Under the crosshead of a lift mast hang two pins, one on each side, each carrying a chain sheave and a hose sheave side by side. Design the lugs that hold the pins, three to a pin.

The pin is 25 mm in diameter, with its axis 105 below the crosshead's flat underside. The sheaves are 30 wide and 140 in diameter; lugs stand outside and between them, at a pitch of 43. Measured from the pin's axis, the crosshead reaches 86 forward and 55 rearward. It is steel plate, 25 thick.

The chain pulls down on its sheave with 17.8 kN at full load, shared by the lugs on either side of it. The hose sheave adds next to nothing. The pin doesn't turn. Its three lugs are set up together, but expect about a tenth of scatter. 240 a year.

Each loaded lug takes half of 17.8 kN, 8.9 kN, in straight tension. That is little for steel, so room and welding set the sizes.

With a pitch of 43 and sheaves of 30, a 12 mm plate leaves gaps of 31 and half a millimetre on each side of a sheave. The eye has a radius of 28 round a hole of 25.2. Beside the hole remain (56 - 25.2) × 12 = 370 mm², which gives 24 MPa, and the pin bears with about 30. The 0.2 over the pin's size lets it pass three welded lugs.

Towards the crosshead the lug widens to 100 mm. This gives a long weld and stiffness fore and aft, and leaves 5 mm of crosshead behind it for the fillet. S355 plate welds well, and a laser cuts outline and hole in one go, with no further machining.

The part in FreeCAD (millimetres):

```python
"""Sheave lug. The origin lies on the pin's axis, and x points up to the crosshead."""

import FreeCAD as App
import Part
from FreeCAD import Vector

LUG_T = 12
INNER_TOP = 1755
PIN_D = 25
SHEAVE_Z = 1650

reach = INNER_TOP - SHEAVE_Z
foot = 50
thickness = LUG_T
bore = PIN_D + 0.2
head = 28

y = -thickness / 2
sides = Part.makePolygon([
    Vector(0, y, head),
    Vector(reach, y, foot),
    Vector(reach, y, -foot),
    Vector(0, y, -head),
])
nose = Part.Arc(Vector(0, y, -head), Vector(-head, y, 0), Vector(0, y, head)).toShape()
outline = Part.Face(Part.Wire(sides.Edges + [nose]))
lug = outline.extrude(Vector(0, thickness, 0))

hole = Part.makeCylinder(bore / 2, thickness + 2, Vector(0, y - 1, 0), Vector(0, 1, 0))

result = lug.cut(hole)
Part.show(result)
```
